- Carries one edge of a rain sheet over the middle of a small unmanned work boat.
- Rests on the flat tops of two steel arches of 80 mm square tube, 3,810 mm apart between centres. The tops are level.
- The sheet covers the first 1.9 m from the bow arch and is held by straps that pass right round the part.
- A gust lifts the sheet with 600 N, half of it on each edge.
- On one of the boat's two rails, a rope sling tied 500 mm from the stern arch's centre also holds up the discharge pipe. With pipe and hose full it pulls about 200 N down and 95 N sideways.
- Outdoors all year, above dirty water.
- 24 a year.

The span is long and the load light, so I want a closed section that straps can go round. Sawn 30 × 30 × 1.5 mm box tube in S235 does it with no shaping, and is painted after welding.

Take 300 N spread over the first 1.9 m, with the ends free to turn. The bending moment is 160 N m, and on a section modulus of 1,460 mm³ that gives about 110 N/mm². S235 yields at 235, and the welded ends lower the stress further.

The sling bends its rail with 200 × 0.5 × 3.31 / 3.81 = 87 N m downward and 41 N m sideways, together about 88 N/mm². It pulls down where the gust pulls up, so the gust alone remains the worst case.

The length over the end plates is 3,810 + 80 = 3,890 mm, so the tube between them is sawn to 3,890 − 2 × 2 = 3,886 mm. The rail then ends flush with the outer faces of both arches and can be welded across their full width. Its flat underside sits squarely on them.

With open ends, rain and damp get into the tube, the paint does not, and the 1.5 mm wall rusts from within. So each end is shut with a 30 × 30 × 2 mm plate in S235, welded all round before the rail goes on the arches. The bead is ground flush underneath, so that the rail still lies flat on them.

The part in build123d (millimetres):

```python
"""Roof rail."""

from math import cos, radians, sin, tan
from build123d import *

ARCH_W = 80
BOW_ARCH_Y = 290
STERN_ARCH_Y = 4100
ROOF_W = 30
ROOF_CAP_T = 2  # a plate on each end keeps the damp out


def sawn(w, h, wall, length, start=0, end=0, bevel=0):
    """Box tube (round tube if h is None) along z, mitred at its start and end; the bevel leans the end along y."""
    with BuildPart() as part:
        with BuildSketch(Plane.XY.offset(-w)):
            if h is None:
                Circle(w / 2)
                Circle(w / 2 - wall, mode=Mode.SUBTRACT)
            else:
                RectangleRounded(w, h, 2 * wall)
                RectangleRounded(w - 2 * wall, h - 2 * wall, wall, mode=Mode.SUBTRACT)
        extrude(amount=length + 2 * w)
        split(bisect_by=Plane((0, 0, 0), z_dir=(-sin(radians(start)), 0, cos(radians(start)))), keep=Keep.TOP)
        split(bisect_by=Plane((0, 0, length), z_dir=(-tan(radians(end)), -tan(radians(bevel)), 1)), keep=Keep.BOTTOM)
    return part.part


ROOF_RAIL_CUT = (ROOF_W, ROOF_W, 1.5, STERN_ARCH_Y - BOW_ARCH_Y + ARCH_W - 2 * ROOF_CAP_T)


def make_roof_rail():
    """The tube and its two end plates, welded on all round."""
    with BuildPart() as part:
        with Locations((0, 0, ROOF_CAP_T)):
            add(sawn(*ROOF_RAIL_CUT))
        with Locations((0, 0, 0), (0, 0, ROOF_CAP_T + ROOF_RAIL_CUT[3])):
            Box(ROOF_W, ROOF_W, ROOF_CAP_T, align=(Align.CENTER, Align.CENTER, Align.MIN))
    return part.part


result = make_roof_rail()
```
